Fourteen leads in a 16 mm bundle pass down through a robot's waist and twist by up to 170° each way, while the hollow shaft round them spins at up to 3,000 rpm; this part keeps the two apart. Measured down from the turret disc's top, which it turns with, there is a 27 mm bore to 7 mm, then the spinning shaft with a 21 mm bore from 9 to 68.5 mm, and screw heads that turn with it to 71.5 mm. The disc offers two M3 threads opposite each other on a 32 mm circle, one of which also holds a cable clamp, and eight M4 screw heads on the same face leave a 39 mm circle free round the bore. The clamp ties the leads in line with the bore just above this part, and from 88 mm down they curve off into a loose coil of 29 mm radius; the place is dry and greasy, and 120 parts are needed a year.

The leads rub on this part each time the waist turns, so it is acetal: smooth against cable jackets, and harmless if it should brush the shaft. It is turned in two chuckings, then drilled.

Between a 16 mm bundle and a 21 mm bore there are 2.5 mm a side. I give the tube a 17 mm bore and a 1.5 mm wall, so that it stands 0.5 mm clear of the shaft all round. It reaches 75 mm down, 3.5 mm past the last spinning screw head.

A tube so long and so close must hang true. A 26.9 mm pilot, 5 mm long, centres it in the disc, and a 38 mm flange, 2 mm thick, squares it on the top face. Two 3.4 mm holes take the screws. The upper mouth, where the clamp holds the bundle straight, has a 1 mm chamfer, and the lower end's outer edge is broken by 0.3 mm. That would be too sharp for the inner one: the bundle bends away 13 mm below it, and leans and turns on it as the coil winds. So that edge is rounded to a 1 mm radius, which leaves 0.2 mm of the 1.5 mm wall flat between the two.

The part in CadQuery (millimetres):

```python
"""Waist sleeve."""

import cadquery as cq

CLEARANCE = {2: 2.4, 2.5: 2.9, 3: 3.4, 4: 4.5, 5: 5.5, 6: 6.6, 8: 9, 10: 11}  # ISO 273, medium
LEAD = 0.5  # lead-in chamfer
EDGE = 1  # chamfer of the upper mouth
LOWER_ROUND = 1  # radius of the lower mouth, on which the leads lean and turn
WAIST_SLEEVE = dict(tube=20, bore=17, pilot=27, flange=38, screws=(32, 3), length=75, seat=5)

SLEEVE_FLANGE, SLEEVE_CLOCK = 2, 22.5


def sleeve_section(tube, bore, pilot, flange, screws, length, seat):
    spigot = (pilot - 0.1) / 2
    return (
        cq.Workplane("XZ")
        .moveTo(bore / 2 + EDGE, SLEEVE_FLANGE)
        .lineTo(bore / 2, SLEEVE_FLANGE - EDGE)
        .lineTo(bore / 2, -length + LOWER_ROUND)
        .tangentArcPoint((bore / 2 + LOWER_ROUND, -length), relative=False)
        .lineTo(tube / 2 - 0.3, -length)
        .lineTo(tube / 2, -length + 0.3)
        .lineTo(tube / 2, -seat)
        .lineTo(spigot - LEAD, -seat)
        .lineTo(spigot, -seat + LEAD)
        .lineTo(spigot, 0)
        .lineTo(flange / 2, 0)
        .lineTo(flange / 2, SLEEVE_FLANGE)
        .close()
    )


sizes = WAIST_SLEEVE
bolt_circle, screw = sizes["screws"]

sleeve = sleeve_section(**sizes).revolve(360, (0, 0, 0), (0, 1, 0))
sleeve_bolts = (
    cq.Workplane("XY")
    .polarArray(bolt_circle / 2, SLEEVE_CLOCK, 360, 2)
    .circle(CLEARANCE[screw] / 2)
    .extrude(SLEEVE_FLANGE)
)

result = sleeve.cut(sleeve_bolts)
```
